The electrics bay at the back of a printer needs a removable cover that lets air through and carries the connections.

Datum: centre line and floor, seen from the front.

- It closes the rear rim of the covers: 824 mm wide inside, drawn in to 742 mm at 378 mm up, 797 mm high at the middle.
- Six M4 lugs: 259 mm either side, at 100, 380 and 680 mm.
- Mains inlet at (110, 130): body 27 x 46 mm, screws 40 mm apart across. Network socket, 19 mm, at (-60, 130). Earth stud, M4, at (70, 100).
- An 80 mm fan, holes 71.5 mm square, at (20, 517).
- Air must pass at the fan, at the exhaust (340, 630), at the power supply (210, 290), well above it (210, 600) and low on the left.

Fingers must not reach live parts. A mains plug goes in with about 50 N. 400 a year.

Everything here is an outline and openings, so a flat laser-cut sheet does it without tooling. It is 2 mm 5052-H32 aluminium, with broken edges and a powder coat. The coat is masked where the earth stud needs bare metal.

The outline follows the covers' rim with 1 to 2 mm of play: 821 mm at its widest, 739 mm at the waist. Only along the slopes at the top corners does the gap widen, to about 4.5 mm, which is still narrower than the air slots. The foot starts 14 mm above the floor.

Air passes through rows of slots 5 mm wide, too narrow for a finger. Fan and exhaust have nine slots of 60 mm each; the two fields at and above the supply and the one at the lower left have nine of 90 mm each. The inlet's hole is 28 x 48 mm, the socket's 19.4 mm.

The weak spot is stiffness. The lower lugs are 518 mm apart, and a flat 2 mm sheet will give when a plug is pushed in; that has to be tried.

The part in build123d (millimetres):

```python
"""Back plate."""

from build123d import *

SKIRT_Z = 14
KEY_HOLE = 19
BACK_LUG_Z = (100, 380, 680)
LUG_X = 259
SCOOP_Z = 378
BACK_T = 2
SIDES = (-1, 1)
CLEAR = {2.5: 2.9, 3: 3.4, 4: 4.5, 5: 5.5, 6: 6.6}
SUPPLY = (210, 210)
BOARD = (20, 535)
DRIVER_Y = -18
BAY_FAN = (BOARD[0], BOARD[1] + DRIVER_Y)  # on the back plate, facing the drivers
INLET = (110, 130)
NETWORK = (-60, 130)
EXHAUST = (90, 630)
FAN_80 = 71.5
BACK_EARTH = (70, 100)


def square(side):
    return [(a * side / 2, b * side / 2) for a in SIDES for b in SIDES]


def holes(d, *spots):
    with Locations(*spots):
        Circle(d / 2, mode=Mode.SUBTRACT)


def around(middle, spots):
    return [(middle[0] + a, middle[1] + b) for a, b in spots]


with BuildPart() as plate:
    with BuildSketch():
        with BuildLine():
            Polyline((410.5, 672), (410, 733), (378, 795.5), (0, 795.5), (0, SKIRT_Z), (391.5, SKIRT_Z), (410.5, 40), (410.5, 84))
            ThreePointArc((410.5, 84), (369.5, SCOOP_Z), (410.5, 672))
        make_face()
        mirror(about=Plane.YZ)
        holes(CLEAR[4], *[(s * LUG_X, z) for s in SIDES for z in BACK_LUG_Z])
        with Locations((SUPPLY[0], 600), (SUPPLY[0], 290), (-150, 140)), GridLocations(1, 10, 1, 9):
            SlotOverall(90, 5, mode=Mode.SUBTRACT)
        with Locations(BAY_FAN, (340, EXHAUST[1])), GridLocations(1, 8, 1, 9):
            SlotOverall(60, 5, mode=Mode.SUBTRACT)
        holes(CLEAR[4], *around(BAY_FAN, square(FAN_80)))
        with Locations(INLET):
            RectangleRounded(28, 48, 2, mode=Mode.SUBTRACT)
            holes(CLEAR[3], (-20, 0), (20, 0))
        holes(KEY_HOLE + 0.4, NETWORK)
        holes(CLEAR[4], BACK_EARTH)
    extrude(amount=BACK_T)

result = plate.part
```
